If a robot's controls fail, its upper arm runs into a buffer beside the shoulder. I need the block behind that buffer. There are two per robot, one for each direction, so 1,600 a year.

The block stands on a flat face of a ductile iron casting, which is the datum. The iron is 44 mm thick; you may machine into it from the front but not through it, and it bears about 120 MPa on a wall. The buffer is 40 mm square and sits against the block's side, centred 25 mm above the face. Two M4 screws, 22 mm apart and level with the face, hold it and reach 7 mm into the block. An overrun pushes the buffer squarely with 69 kN, parallel to the face. The arm sweeps past 59 mm above the face. Indoors, dry.

Friction under a few screws won't hold 69 kN, so the block is sunk 15 mm into a pocket in the casting. The pocket's wall takes the push, averaged over its width: 69,000/(40 × 15) = 115 MPa.

The screws then only resist tipping. The push acts about 32.5 mm above the middle of that wall. With two M12 screws 24 mm apart along the push, the front one carries about 54 kN of its 82 kN proof load. That sets the block's length at 50 mm; its width of 40 mm matches the buffer.

The block is milled from C45, 63 mm high in all, with 48 mm above the face to back the whole buffer. The screw heads sit in 9 mm counterbores and stand 3 mm proud, still clear of the arm. The corners have a 5.5 mm radius, so that an end mill can cut the matching pocket. The M4 threads pass more than 2 mm clear of the front screw's hole. The block is tumbled and blackened.

The part in build123d (millimetres):

```python
"""Shoulder stop."""

import math
from typing import NamedTuple
from build123d import *

J2_X, J2_Z = 170, 495
TURRET_Z = 250
RANGES = {"J1": [-155, 155], "J2": [-140, 65], "J3": [-75, 110], "J4": [-180, 180], "J5": [-115, 115], "J6": [-360, 360]}
OVERTRAVEL = 2  # degrees from the controller's limit to the buffer
STOCK = 3
PITCH = {3: 0.5, 4: 0.7, 5: 0.8, 6: 1, 8: 1.25, 10: 1.5, 12: 1.75, 16: 2}
TAP_DRILL = {3: 2.5, 4: 3.3, 5: 4.2, 6: 5, 8: 6.8, 10: 8.5, 12: 10.2, 16: 14}
CLEARANCE = {3: 3.4, 4: 4.5, 5: 5.5, 6: 6.6, 8: 9, 10: 11, 12: 13.5}
X, Y, Z = Vector(1, 0, 0), Vector(0, 1, 0), Vector(0, 0, 1)


def seat(out, x=0, y=0, z=0):
    """The plane of a face that looks along out."""
    return Plane((x, y, z), x_dir=Y if out.X else X, z_dir=out)


def turn(points, angle):
    c, s = math.cos(math.radians(angle)), math.sin(math.radians(angle))
    return [(u * c - v * s, u * s + v * c, *rest) for u, v, *rest in points]


def shift(points, du, dv=0):
    return [(u + du, v + dv, *rest) for u, v, *rest in points]


def grown(outline, by):
    return [(u, v, r + by) for u, v, r in outline]


def ring(pcd, count, phase=0.5):
    """A bolt circle; phase is the first hole's angle in pitches."""
    return [turn([(pcd / 2, 0)], 360 * (k + phase) / count)[0] for k in range(count)]


def rect(u0, u1, v0, v1, r=0):
    return [(u1 - r, v0 + r, r), (u1 - r, v1 - r, r), (u0 + r, v1 - r, r), (u0 + r, v0 + r, r)]


def arcs(outline):
    """For each circle of an outline: where its arc starts, its middle, its end and its radius."""
    normals = [math.atan2(b[1] - a[1], b[0] - a[0]) - math.acos((a[2] - b[2]) / math.dist(a[:2], b[:2])) for a, b in zip(outline, outline[1:] + outline[:1])]
    found = []
    for (u, v, r), a, b in zip(outline, normals[-1:] + normals, normals):
        swept = (b - a) % math.tau if r > 0 else -((a - b) % math.tau)
        found.append((*[(u + r * math.cos(t), v + r * math.sin(t)) for t in (a, a + swept / 2, b)], r))
    return found


def sketch(plane, outline):
    with BuildSketch(plane) as drawn:
        if len(outline) == 1:
            with Locations(outline[0][:2]):
                Circle(outline[0][2])
        else:
            corners = arcs(outline)
            with BuildLine():
                for (start, middle, end, r), following in zip(corners, corners[1:] + corners[:1]):
                    if math.dist(start, end) > 1e-6:
                        ThreePointArc(start, middle, end)
                    Line(end, following[0])
            make_face()
    return drawn.sketch


def prism(axis, outline, start, end, draft=0, edge=0, mode=Mode.ADD):
    """Extrudes an outline along X (drawn in y, z), Y (x, z) or Z (x, y). It narrows by draft; edge rounds its far end."""

    def level(at):
        return Plane.XZ.offset(-at) if axis == Y else seat(axis).offset(at)

    with BuildPart() as feature:
        if draft:
            taper = abs(end - start) * math.tan(math.radians(draft))
            loft([sketch(level(start), outline), sketch(level(end), grown(outline, -taper))], ruled=True)
        else:
            extrude(sketch(level(start), outline), end - start, dir=axis)
        if edge:
            fillet(feature.edges().filter_by_position(Axis((0, 0, 0), axis), end - 0.01, end + 0.01), edge)
    add(feature.part, mode=mode)


def turned(profile, plane=Plane.XY, mode=Mode.ADD):
    """Revolves points (r, z) about the plane's normal. A third number is the radius of the arc that leads to the point."""
    with BuildPart() as feature:
        with BuildSketch(Plane.XZ):
            with BuildLine():
                for a, b in zip(profile, profile[1:] + profile[:1]):
                    if len(b) == 3:
                        RadiusArc(a[:2], b[:2], b[2])
                    else:
                        Line(a[:2], b)
            make_face()
        revolve(axis=Axis.Z)
    add(plane.location * feature.part, mode=mode)


class Facing(NamedTuple):
    """An open machined face; hole is the diameter in its middle that holds no metal."""

    name: str
    plane: Plane
    outline: list
    stock: float = STOCK
    hole: float = 0

    def waste(self):
        with BuildPart() as waste:
            extrude(sketch(self.plane, self.outline), self.stock + 1, dir=self.plane.z_dir)
        return [waste.part]


class Holes(NamedTuple):
    """A pattern that is drilled, tapped or reamed below the plane, or counterbored ("spot") down to it."""

    name: str
    plane: Plane
    points: list
    kind: str
    d: float
    depth: float
    blind: bool = False
    unreamed: float = 1.5

    @property
    def drill(self):
        return TAP_DRILL[self.d] if self.kind == "tap" else self.d - 0.2 * (self.kind == "ream")

    @property
    def drilled(self):
        """Depth of the drill's full diameter."""
        return self.depth + self.blind * (2.5 * PITCH[self.d] if self.kind == "tap" else self.unreamed * (self.kind == "ream"))

    def places(self, lift=0):
        return [self.plane.location * Pos(u, v, lift) for u, v in self.points]

    def threads(self):
        return [{"male": False, "d": self.d, "pitch": PITCH[self.d], "from": list(a.position), "to": list(b.position)} for a, b in zip(self.places(), self.places(-self.depth))]

    def waste(self):
        r, end = self.d / 2, self.depth if self.kind == "spot" else -self.depth
        profile = [(0, 0), (r, 0), (r, end)]
        if self.drilled > self.depth:
            profile += [(self.drill / 2, end), (self.drill / 2, -self.drilled)]
        with BuildPart() as waste:
            turned([*profile, (0, -self.drilled - 0.3 * self.drill if self.blind else end)])
        return [place * waste.part for place in self.places()]


def tapped(name, plane, points, d, depth, blind=True):
    return Holes(name, plane, points, "tap", d, depth, blind)


def clear(name, plane, points, screw, depth):
    return Holes(name, plane, points, "drill", CLEARANCE[screw], depth)


def machine(*features):
    """Cuts faces, pockets, bores and holes from the part that is being built."""
    if features:
        add([solid for feature in features for solid in feature.waste()], mode=Mode.SUBTRACT)


BUFFER_BAR = 40
J2_BUFFER = 45
J2_STROKE = 25
BUFFER_SCREWS = ring(22, 2, 0)
STOP_CORNER = 5.5
STOP_SUNK = 15
LUG_ANGLE = 8  # the flanks of the shoulder's stop lug are radial, so far to each side
SHOULDER_Z = J2_Z - TURRET_Z
CHEEK_R = 136
CHEEK_FRONT = -56
J2_STOP_R, J2_STOP_LENGTH, J2_STOP_HEIGHT = 145, 50, 48
J2_STOP = rect(0, J2_STOP_LENGTH, -BUFFER_BAR / 2, BUFFER_BAR / 2, STOP_CORNER)
J2_STOP_SCREWS = shift(ring(24, 2, 0), J2_STOP_LENGTH / 2)  # an overrun pulls the front M12 with 54 kN, of 82 proof load
J2_STOPS = [(limit - side * (OVERTRAVEL + LUG_ANGLE + math.degrees(math.atan(J2_STROKE / (J2_STOP_R - BUFFER_BAR / 2)))), side) for limit, side in zip(RANGES["J2"], (1, -1))]


def at_stop(points, angle, side):
    """Points of a shoulder stop, on the cheek."""
    return turn(shift(turn(points, 90 - 90 * side), side * (J2_BUFFER - J2_STROKE), J2_STOP_R), angle)


FRONT_LOBE, REAR_LOBE = [at_stop([(J2_STOP_LENGTH - 6, 0, 29), (6, 0, 29)][::side], angle, side) for angle, side in J2_STOPS]
CHEEK = [*FRONT_LOBE, (0, 0, CHEEK_R), *REAR_LOBE]
CHEEK_FACE = Facing("cheek", seat(-Y, J2_X, CHEEK_FRONT, SHOULDER_Z), [*CHEEK, (-98, -128, -20)])
J2_STOP_THREADS = tapped("stop screws", CHEEK_FACE.plane.offset(-STOP_SUNK), [point for stop in J2_STOPS for point in at_stop(J2_STOP_SCREWS, *stop)], 12, 19)
J2_STOP_SPOTS = Holes("screw seats", seat(Z, z=J2_STOP_HEIGHT - 9), J2_STOP_SCREWS, "spot", 20, 9)
J2_STOP_HOLES = clear("screws", J2_STOP_SPOTS.plane, J2_STOP_SCREWS, J2_STOP_THREADS.d, J2_STOP_HEIGHT - J2_STOP_SPOTS.depth + STOP_SUNK)
J2_STOP_PAD = tapped("buffer screws", seat(-X, z=25), BUFFER_SCREWS, 4, 8.5)

with BuildPart() as block:
    prism(Z, J2_STOP, -STOP_SUNK, J2_STOP_HEIGHT)
    machine(J2_STOP_SPOTS, J2_STOP_HOLES, J2_STOP_PAD)

result = block.part
```
